Mount a robot joint's motor behind its gear, and keep the gear's grease out of it. The housing's shoulder is z = 0, plus to the rear.

- Housing: Ø110 bore before the shoulder, Ø94 behind; twelve M4 threads on Ø102 from 15°.
- Gear: a thin steel rim at z = -5.7, clamped by the same screws, with a Ø88.6 recess, 2.2 deep, to be centred. Inside it, radius 30 is free to z = -25.
- Stator: Ø80, z = 5 to 30; windings Ø77.4, 5 longer each way.
- Shaft: bearing 35×47×7 at z = -12 to -5, lip seal 35×42×4 at z = -18 to -14.
- Rear cover: Ø80.09 spigot, 3 long, face at z = 39, six M3 screws on Ø86 from 38°, reaching 7 in.

The shaft pulls rearward with 164 N. The rim passes 204 N m to the housing through your part. Yearly: 1,500.

Stator, bearing and gear must share one centre, so a single turned piece holds all three. I choose 6061 hollow bar; it also leads the motor's heat to the housing.

A 5.7 mm flange lies between gear rim and shoulder, with twelve clearance holes. Each M4 screw must hold 204 / 0.051 / 12 = 333 N by friction. A short Ø88.59 pilot enters the rim's recess, and an O-ring groove inside the screws stops the grease.

Behind it a Ø92 cup takes the stator in a Ø80.1 bore, with 0.05 mm for adhesive, against a step at its front. The 6 mm wall is just enough for the cover's M3 threads. The floor stays 2 mm clear of the winding.

The forward hub, Ø54, reaches into the gear's free middle and holds seal and bearing, so the joint gets no longer. The bearing rests on a shoulder in front. The 164 N pull rearward, so a snap ring in a groove holds its back.

The part in CadQuery (millimetres):

```python
"""Large motor carrier. The housing's shoulder is at z = -23 here; plus is to the rear."""

import cadquery as cq

LEAD = 0.5  # lead-in chamfer
BOND = 0.05  # glue line
FIT = 0.005  # off the radius of a finish-turned register that centres gear, motor or encoder; its screws draw it in
PLAY = 0.05  # off the radius of a link's spigot, which its face sets square, and of a flange that its bore does not centre
RETAIN = 0.01  # gap for retaining compound
PITCH = {2: 0.4, 2.5: 0.45, 3: 0.5, 4: 0.7, 6: 1}
CLEARANCE = {2: 2.4, 2.5: 2.9, 3: 3.4, 4: 4.5, 8: 9}


class LARGE:
    """J1 to J3: size 25 strain-wave gear, 80 mm motor."""

    pillar_angle = 90
    # Connections
    screws, screw = 12, 4
    # Reducer and output bearing
    gear_r, gear_bolt_r, seat = 55, 51, (-23, -11)
    race_r = 44
    flex_rim = (-32, -28.7)
    cord = 1.5
    # Motor and its shaft
    carrier_r, carrier_end, carrier_pilot, hub_r, hub_end = 46, 16, 1.7, 27, -41
    stator_r, stack, winding = 40, (-18, 7), 5
    bearing, front_bearing = (35, 47, 7), -35
    snap_ring = (48.2, 1.5, 2.3)  # SB 47: groove, thickness, width
    seal = (35, 42, 4)
    # Brake, encoders and board
    plate_top, plate_screw = 21, (3, 12)


LEG_SCREW_ANGLE = 8
SNAP_PLAY = 0.1


def ring(inner_r, outer_r, z0, z1):
    return cq.Workplane("XY", origin=(0, 0, z0)).circle(outer_r).circle(inner_r).extrude(z1 - z0)


def groove(s):
    """Width and depth of a groove for the joint's O-ring cord."""
    return 1.4 * s.cord, 0.8 * s.cord


def groove_r(s, bolt_r):
    """The middle of a face groove just inside a circle of screws."""
    return bolt_r - CLEARANCE[s.screw] / 2 - 0.5 - groove(s)[0] / 2


def plate_screw_grip(s):
    return s.plate_screw[1] - s.plate_top + s.carrier_end


def rim_bore_r(s):
    """The recess in the flexspline's rim, which centres the motor."""
    return s.race_r + 0.3


def front_bearing_back(s):
    return s.front_bearing + s.bearing[2]


def make_motor_carrier(s):
    """Cup for the stator; its floor holds the lip seal, and the front bearing between a shoulder and a snap ring. Its flange lies under the reducer."""
    front, back, floor = s.flex_rim[1], s.seat[0], s.stack[0] - s.winding - 2
    seal, bearing, stator, shoulder = s.seal[1] / 2, s.bearing[1] / 2 + RETAIN, s.stator_r + BOND, (s.bearing[0] + s.bearing[1]) / 4
    pilot, step = rim_bore_r(s) - FIT, front - s.carrier_pilot
    flange = s.gear_r - PLAY

    carrier = (
        cq.Workplane("XZ")
        .polyline([
            (seal, s.hub_end + LEAD), (seal + LEAD, s.hub_end),
            (s.hub_r - LEAD, s.hub_end), (s.hub_r, s.hub_end + LEAD),
            (s.hub_r, step),
            (pilot - 0.3, step), (pilot, step + 0.3),
            (pilot, front),
            (flange - 0.3, front), (flange, front + 0.3),
            (flange, back - LEAD), (flange - LEAD, back),
            (s.carrier_r, back),
            (s.carrier_r, s.carrier_end - LEAD), (s.carrier_r - LEAD, s.carrier_end),
            (stator + LEAD, s.carrier_end), (stator, s.carrier_end - LEAD),
            (stator, s.stack[0]),
            (s.stator_r - 1, s.stack[0]),
            (s.stator_r - 1, floor),
            (bearing + LEAD, floor), (bearing, floor - LEAD),
            (bearing, s.front_bearing),
            (shoulder, s.front_bearing),
            (shoulder, s.hub_end + s.seal[2]),
            (seal, s.hub_end + s.seal[2]),
        ])
        .close()
        .revolve(360, (0, 0, 0), (0, 1, 0))
    )

    # Snap ring and O-ring grooves
    snap = front_bearing_back(s)
    carrier = carrier.cut(ring(shoulder, s.snap_ring[0] / 2, snap, snap + s.snap_ring[1] + SNAP_PLAY))
    middle, (wide, deep) = groove_r(s, s.gear_bolt_r), groove(s)
    carrier = carrier.cut(ring(middle - wide / 2, middle + wide / 2, front, front + deep))

    # Reducer screws
    carrier = (
        carrier.copyWorkplane(cq.Workplane("XY", origin=(0, 0, back)))
        .polarArray(s.gear_bolt_r, 180 / s.screws, 360, s.screws)
        .hole(CLEARANCE[s.screw], back - front + 1)
    )

    # Plate screws: three hold the brake plate; three more pass through it from the encoder plate's legs
    size, length = s.plate_screw[0], plate_screw_grip(s) + 1
    return (
        carrier.copyWorkplane(cq.Workplane("XY", origin=(0, 0, s.carrier_end)))
        .polarArray((s.stator_r + s.carrier_r) / 2, s.pillar_angle + LEG_SCREW_ANGLE, 360, 6)
        .cboreHole(size - PITCH[size], size, length, length + 3 * PITCH[size])
    )


result = make_motor_carrier(LARGE)
```
